Two arc magnets line the bore of a motor housing. In each of the two gaps between them, something must push them apart and out against the wall, and must never work loose toward the rotor or the rear.

Measure from the magnets' front ends and the motor axis:
- The facing magnet sides are parallel, 11 mm apart and 28 mm long. They are flat from about 11.5 to 15.5 mm out from the axis, measured along the gap's centre line.
- The rotor spins inside radius 11.5 mm.
- The housing wall starts at radius 16.7 mm and is 1.2 mm thick. On the gap's centre line it has a half-round hole of 2.1 mm radius, whose flat edge lies at 6.3 mm, toward the rear. Farther back on the same line is an air window, from 27.3 to 33.5 mm and 17 mm wide across the gap.
- Push: at least 3 N on each magnet, near mid-length.
- Fitted from the rear by a straight push. Nothing may stand outside the housing.
- Quantity: 1,000,000 a year.

A hairpin of 0.8 mm spring steel wire does both jobs, pushing and latching, and a wire bender makes it in one pass.

The two legs lie 10.2 mm apart between centres, so their outer sides touch the magnets 11 mm apart. They start at 12.5 mm and run 8 mm rearward, which puts the push near the magnets' middle. The legs are bent 5° open and close as the spring goes in. I estimate 4.6 N on each magnet, to be tested.

From the knees the wire runs forward and outward to a rounded nose. Pushed in from the rear, the nose has to pass the air window first, where it would drop in and catch on the front edge. So the fitting tool must carry the spring 0.5 mm nearer the axis until the nose is past that edge, at 27.3 mm. From there the nose slides along the wall and drops about 0.4 mm into the hole. The hole's flat edge then stops it from backing out. The legs stand 13.1 mm out along the gap's centre line, which leaves about 2.1 mm between wire and rotor. All bends have a 2 mm radius at the wire's centre.

The model, in OpenSCAD:

```openscad
// Magnet spring. A hairpin that spreads the two magnets against the can; its nose hooks into an eye in the wall.
//
// Drawn as fitted, with the legs closed; free, they stand 5 degrees open.
// The origin is midway between the knees, 12.5 mm behind the magnets' front ends and 13.1 mm out from the motor axis.
// X points outward and Z to the rear.

$fn = 96;

MAGNET_FOOT = 5.5;
SPRING_WIRE = 0.8;
SPRING_LEG = 8;
SPRING_NOSE = [4.8, 0, -10];
SPRING_BEND_R = 2;
SPRING_Y = MAGNET_FOOT - SPRING_WIRE / 2;
SPRING_CORNERS = [
    [0, -SPRING_Y, SPRING_LEG],
    [0, -SPRING_Y, 0],
    SPRING_NOSE,
    [0, SPRING_Y, 0],
    [0, SPRING_Y, SPRING_LEG]
];
BEND_STEPS = 48;

function unit(v) = v / norm(v);

// Stations along a bend, each a point and its tangent
function bend(before, corner, after) =
    let (
        arrive = unit(corner - before),
        leave = unit(after - corner),
        angle = acos(arrive * leave),
        back = SPRING_BEND_R * tan(angle / 2),
        inward = unit(leave - arrive * (arrive * leave))
    )
    [for (i = [0:BEND_STEPS])
        let (a = angle * i / BEND_STEPS)
        [
            corner - arrive * back
                + SPRING_BEND_R * (sin(a) * arrive + (1 - cos(a)) * inward),
            cos(a) * arrive + sin(a) * inward
        ]
    ];

// Round wire through the stations; side is a direction that the path never follows
module wire(path, d, side) {
    n = $fn;
    last = len(path) - 1;
    points = [
        for (station = path)
            let (
                t = station[1],
                u = unit(cross(side, t)),
                v = cross(t, u)
            )
            for (j = [0:n - 1])
                station[0] + d / 2 * (cos(360 * j / n) * u + sin(360 * j / n) * v)
    ];
    skin = [
        for (i = [0:last - 1], j = [0:n - 1])
            let (a = i * n + j, b = i * n + (j + 1) % n)
            for (face = [[a, a + n, b + n], [a, b + n, b]])
                face
    ];
    ends = [
        [for (j = [0:n - 1]) j],
        [for (j = [n - 1:-1:0]) last * n + j]
    ];
    polyhedron(points = points, faces = concat(skin, ends), convexity = 6);
}

path = concat(
    [[SPRING_CORNERS[0], [0, 0, -1]]],
    [for (i = [1:len(SPRING_CORNERS) - 2])
        each bend(SPRING_CORNERS[i - 1], SPRING_CORNERS[i], SPRING_CORNERS[i + 1])],
    [[SPRING_CORNERS[4], [0, 0, 1]]]
);

wire(path, SPRING_WIRE, side = [-SPRING_NOSE[2], 0, SPRING_NOSE[0]]);
```
